Wrist spindle for a picking robot: it turns the tool and feeds it vacuum. Heights are from the tool face, upward.

The tool side follows ISO 9409-1-31.5-4-M5, with a 20 mm recess and a 5 mm pin hole. Two 6004 bearings (20 bore, 12 wide) start at 12 and 56 mm. Between them two 20 mm shaft seals run at 26–33 and 47–54, and vacuum arrives all round at 40. An M20 x 1 nut sits at 68–74. A universal joint with a 14 mm bore starts at 76, is closed at 90 and is cross-pinned, 4 mm, at 83. The housing's skirt, 43 mm inside, surrounds the tool end; a 4 mm pin through it at 4.5 mm must lock the spindle for zeroing.

Torque 10 Nm, 15 at peak; side force 65 N, 250 mm below the face. Food hall, 30 a year.

All diameters share one axis, so this is a turned part, from 304 bar: seals run on it and damp air passes through, and it needs no plating. It is softer than shaft seals normally ask, so the wear under their lips is to be tested.

The tool flange is 40 mm across and 9 thick, 1.5 mm clear of the skirt all round. Above it a 26 mm shoulder stops the lower bearing's inner ring without touching the outer one. The shaft is 20 mm at both bearings and the thread, 19.95 mm between heights 25 and 55, and ends in a 14 mm stub for the joint. At one size throughout, the lower bearing, pressed on from the stub's end, scrapes along both seal tracks and can score them, so that vacuum leaks. The 0.05 mm lets its ring slide past them, and a 20 mm seal still grips.

An 8 mm bore rises 44 mm from the tool face and meets a 6 mm cross hole at 40, between the seals. It stops there, so the stub remains solid round its cross pin. The cross hole's mouths are rounded by 0.5 mm, as the lower seal's lip passes over them when the spindle goes into its housing, and sharp ones can cut it. At 15 Nm the pin shears at about 85 MPa.

The side force makes 65 × 268 = 17,400 Nmm at the lower bearing, or 23 MPa on the bored section. A blind 4 mm hole in the flange's rim takes the zeroing pin.

The part in CadQuery (millimetres):

```python
"""Spindle. z = 0 is the universal joint's centre; the tool face, from which the brief's heights run, lies at z = -106."""

import cadquery as cq

LEAD_IN = 0.5

SMALL_DIAMOND_H = 5
TURN_SHAFT = 14
CROSS_HALF = 30
CROSS_BORE = 14
CROSS_PIN = 23
WRIST_D = 52
WRIST_BEARINGS = (-50, -94)
GALLERY_Z = -66
WRIST_END = -105
AIR_WAY = 8
SEAL_TRACK_D, SEAL_TRACK_Z = 19.95, (-81, -51)  # under the bearings' size, so that the lower one slides past without scoring it
MOUTH_ROUND = 0.5
WRIST_ZERO_PIN = 4
SPINDLE_TOP, FLANGE_Z, FLANGE_T = CROSS_BORE - CROSS_HALF - 1, WRIST_END - 1, 9
FLANGE_D, FLANGE_PCD, FLANGE_RECESS, RECESS_H, FLANGE_PIN = 40, 31.5, 20, 6, 5  # ISO 9409-1-31.5-4-M5
WRIST_ZERO = (-WRIST_D / 2, 0, FLANGE_Z + FLANGE_T / 2)  # a pin through the skirt holds the flange while axis 4 is zeroed

stub, r, top, back = TURN_SHAFT / 2 - 0.01, FLANGE_D / 2, -CROSS_HALF - 0.5, FLANGE_Z + FLANGE_T
track, (low, high) = SEAL_TRACK_D / 2, SEAL_TRACK_Z

tool_face = cq.Workplane("XY", origin=(0, 0, FLANGE_Z))

spindle = (
    cq.Workplane("XZ")
    .polyline([
        (0, FLANGE_Z), (r - 0.5, FLANGE_Z), (r, FLANGE_Z + 0.5), (r, back),
        (13, back), (13, WRIST_BEARINGS[1]), (10, WRIST_BEARINGS[1]),
        (10, low), (track, low), (track, high), (10, high),
        (10, top - 1), (9, top), (stub, top),
        (stub, SPINDLE_TOP - 0.5), (stub - 0.5, SPINDLE_TOP), (0, SPINDLE_TOP),
    ])
    .close()
    .revolve(360, (0, 0, 0), (0, 1, 0))
)

spindle = (
    spindle
    .cut(tool_face.circle(FLANGE_RECESS / 2).extrude(RECESS_H))
    .faces("<Z").edges(cq.selectors.RadiusNthSelector(0)).chamfer(LEAD_IN)
    .cut(tool_face.circle(AIR_WAY / 2).extrude(GALLERY_Z + AIR_WAY / 2 - FLANGE_Z))
    .cut(cq.Workplane("XZ", origin=(0, 0, GALLERY_Z)).circle(3).extrude(10, both=True))
)

# The lower seal's lip passes over both mouths of the cross hole
spindle = (
    spindle.edges()
    .filter(lambda e: abs(e.Center().y) > 9 and abs(e.Center().z - GALLERY_Z) < 4)
    .fillet(MOUTH_ROUND)
)

spindle = (
    spindle
    .cut(tool_face.polarArray(FLANGE_PCD / 2, 45, 360, 4).circle(2.5).extrude(FLANGE_T))
    .cut(tool_face.center(FLANGE_PCD / 2, 0).circle(FLANGE_PIN / 2).extrude(SMALL_DIAMOND_H + 1))
    .cut(cq.Workplane("YZ", origin=WRIST_ZERO).circle(WRIST_ZERO_PIN / 2).extrude(WRIST_D / 2 - r + 5))
    .cut(cq.Workplane("YZ", origin=(0, 0, -CROSS_PIN)).circle(2).extrude(TURN_SHAFT, both=True))
)

result = spindle
```
